In a toy steam engine's firebox this part closes the end under the chimney, carries the chimney and supports one end of the boiler. Heights are from the base and x from the firebox's end face: the side walls stand 55.9 mm apart inside and have lips turned in 4.5 mm, with their undersides at 71.7 mm; the chimney, an 18 mm tube, stands at x = 12.5 mm, held by a 20.5 mm collar on top of the sheet and by its foot, which is flared to 20.5 mm underneath once it is in place; the boiler's end face lies at x = 25 mm, with a 3 mm pin pointing into the firebox at a height of 62 mm, on the centreline. The pin may bring the whole 100 N of a leaning hand, the chimney is pushed sideways with 30 N at 78 mm above the sheet, and the flame needs air from this end; 1,000 a year are made without press tools.

One folded piece of 0.8 mm DC01 does all three jobs: an end wall, a top at 71.7 mm that lies under the lips, and a 20 mm apron turned down at x = 25 mm to meet the boiler.

Wall and apron each have 10 mm flanges that lie flat against the side walls for spot welding, so the pin's load goes straight into those walls. The flanges stop at 66 mm, clear of the lips. The end wall starts 0.5 mm above the base, so that the side walls seat first.

The laser cuts an 18.4 mm hole for the chimney, a 3.3 mm hole on whose bottom the pin rests, and three 8 mm air holes 12 mm up. Heat-resistant black goes on after welding. The end wall's corners are the weak spot: I estimate that they yield only a little above 100 N, which needs a test.

CAD program (CadQuery, mm):

```python
"""Deck."""

import cadquery as cq

SHEET = 0.8
BASE_H = 6
FIRE_X0 = -83
FIRE_W = 57.5
FIRE_H = 72.5
DECK_L = 25
CUT_PLAY = 0.3
FLANGE, FLANGE_H = 10, 66  # laps for the spot welds
END_GAP = 0.5  # under the deck's end wall, so that the side walls seat on the base
AIR_D, AIR_PITCH, AIR_Z, AIR_HOLES = 8, 14, 12, 3  # in the wall under the chimney
APRON = 20  # the deck's turned-down edge, welded to the walls; it carries the boiler's end
INNER_W, DECK_W, DECK_H = FIRE_W - 2 * SHEET, FIRE_W - 6 * SHEET, FIRE_H - SHEET
APRON_FLANGE_H = FLANGE_H - DECK_H + APRON
CHIMNEY_X = -70.5
FLUE_HOLE = 18.4
BOILER_Z = 75
STUD_D = 3
STUD_DROP = 7
PEG_HOLE = STUD_D + CUT_PLAY
STUD_Z = BOILER_Z - STUD_DROP
PEG_HOLE_Z = STUD_Z + CUT_PLAY / 2  # the peg lies on the bottom of its hole


def end_channel(height, thickness=SHEET):
    """A cross wall of the firebox, with the flanges that lie inside the side walls."""
    outer_y = INNER_W / 2
    inner_y = outer_y - thickness
    return (
        cq.Workplane("XY")
        .polyline([
            (FLANGE, outer_y), (0, outer_y), (0, -outer_y), (FLANGE, -outer_y),
            (FLANGE, -inner_y), (thickness, -inner_y), (thickness, inner_y), (FLANGE, inner_y),
        ])
        .close()
        .extrude(height)
        .edges("|Z").edges(">>X[1]").fillet(thickness)
        .edges("|Z and <X").fillet(2 * thickness)
    )


top = (
    cq.Workplane("XZ", origin=(0, DECK_W / 2, 0))
    .polyline([
        (DECK_L, DECK_H - APRON), (DECK_L, DECK_H), (0, DECK_H), (0, END_GAP),
        (SHEET, END_GAP), (SHEET, DECK_H - SHEET),
        (DECK_L - SHEET, DECK_H - SHEET), (DECK_L - SHEET, DECK_H - APRON),
    ])
    .close()
    .extrude(DECK_W)
    .edges("|Y").edges(">>Z[-2]").fillet(SHEET)
    .edges("|Y and >Z").fillet(2 * SHEET)
)

flue_hole = (
    cq.Workplane("XY", origin=(CHIMNEY_X - FIRE_X0, 0, DECK_H))
    .circle(FLUE_HOLE / 2)
    .extrude(-SHEET)
)
peg_hole = (
    cq.Workplane("YZ", origin=(DECK_L, 0, PEG_HOLE_Z - BASE_H))
    .circle(PEG_HOLE / 2)
    .extrude(-SHEET)
)
air_holes = (
    cq.Workplane("YZ", origin=(0, 0, AIR_Z))
    .rarray(AIR_PITCH, 1, AIR_HOLES, 1)
    .circle(AIR_D / 2)
    .extrude(SHEET)
)

deck = (
    end_channel(FLANGE_H - END_GAP).translate((0, 0, END_GAP))
    .union(top)
    .union(end_channel(APRON_FLANGE_H).translate((DECK_L - SHEET, 0, DECK_H - APRON)))
    .cut(flue_hole)
    .cut(peg_hole)
    .cut(air_holes)
)

result = deck
```
